Service staff change a robot's 15 kg battery by sliding it out through the tail. Design the tray that it stands and slides on.

All positions are from the battery's middle; x points aft.
- Battery: 200 mm along x, 220 mm wide, 170 mm high, with a handle low on its aft face.
- Four hexagonal spacers, 10 mm across and with M6 threads, carry the tray at x ±116, y ±90.
- Four clamps, 40 mm wide, stand on the tray over the same points and share their screws. Their feet reach to x ±125.3.
- A chassis rib's face stands at x -128.
- The battery must be guided sideways and free to leave aft.
- Allow for bumps of 3 g.

Dry, dusty warehouse. 300 a year.

A battery that leaves aft needs a tray open at its ends, with guides only along its sides. A plain channel does that: one blank, two bends.

I use 2 mm S235, zinc plated. The channel is 228 mm wide outside and 224 mm inside, so the battery has 2 mm on each side to the uprights. At the floor the bends' inner radius of 2 mm takes up that gap: the flat between them is 220 mm, just the battery's width, so the bends centre it. If it sits 1 mm aside, one lower edge rides up by 0.3 mm, which does no harm. The channel is 250.6 mm long, which supports the clamps' feet to their ends and leaves 2.7 mm to the rib.

The sides are 20 mm high, and they also make the tray stiff. The spacers are 232 mm apart lengthways, and at 3 g each side carries about 220 N. The battery spreads it over the middle 200 mm, which gives 220 x (232/4 - 200/8) = 7.3 Nm. One 2 x 20 mm upright alone would see 55 MPa.

Four 6.6 mm holes let the clamps' M6 screws pass through into the spacers, so the same four screws hold tray and battery. Laser and press brake make it without any tool of its own.

The part in FreeCAD (millimetres):

```python
"""Battery tray. Its x runs across the robot and its y forward; its underside lies at z = 0."""

import FreeCAD as App
import Part
from FreeCAD import Vector


def grid(x, y, at=(0, 0)): return [(at[0] + i * x, at[1] + j * y) for i in (-1, 1) for j in (-1, 1)]


CLEAR = {3: 3.4, 4: 4.5, 5: 5.5, 6: 6.6, 8: 9}
BATTERY = (200, 220, 170)
CLAMP_Y = 90
CLAMP_T = 2
CLAMP_FOOT = 16
CLAMP_SCREWS = grid(BATTERY[0] / 2 + CLAMP_FOOT, CLAMP_Y)


def over(points, z=0):
    """Places on a face that looks up."""
    return [Vector(x, y, z) for x, y in points]


def drilled(shape, places, d, depth):
    holes = [Part.makeCylinder(d / 2, depth, p - Vector(0, 0, depth)) for p in places]
    return shape.cut(holes)


def rounded_block(length, width, high, z, r):
    """Block centred in x and y, with its two lower edges along y rounded."""
    block = Part.makeBox(length, width, high, Vector(-length / 2, -width / 2, z))
    edges = [e for e in block.Edges
             if abs(e.CenterOfMass.z - z) < 1e-6 and abs(e.CenterOfMass.y) < 1e-6]
    return block.makeFillet(r, edges)


def folded(length, high, t, width):
    """Sheet bent up at both ends, at an inner radius of its thickness."""
    outside = rounded_block(length, width, high, 0, 2 * t)
    inside = rounded_block(length - 2 * t, width, high, t, t)
    return outside.cut(inside)


CLAMP_X = (BATTERY[0] + CLAMP_T) / 2 + 0.3


def turned_back(points):
    """Places in a tray that lies across the robot."""
    return [(y, -x) for x, y in points]


part = folded(BATTERY[1] + 4 * CLAMP_T, 20, CLAMP_T, 2 * CLAMP_X + 48)
part = drilled(part, over(turned_back(CLAMP_SCREWS), CLAMP_T), CLEAR[6], CLAMP_T)

result = part.removeSplitter()
Part.show(result)
```
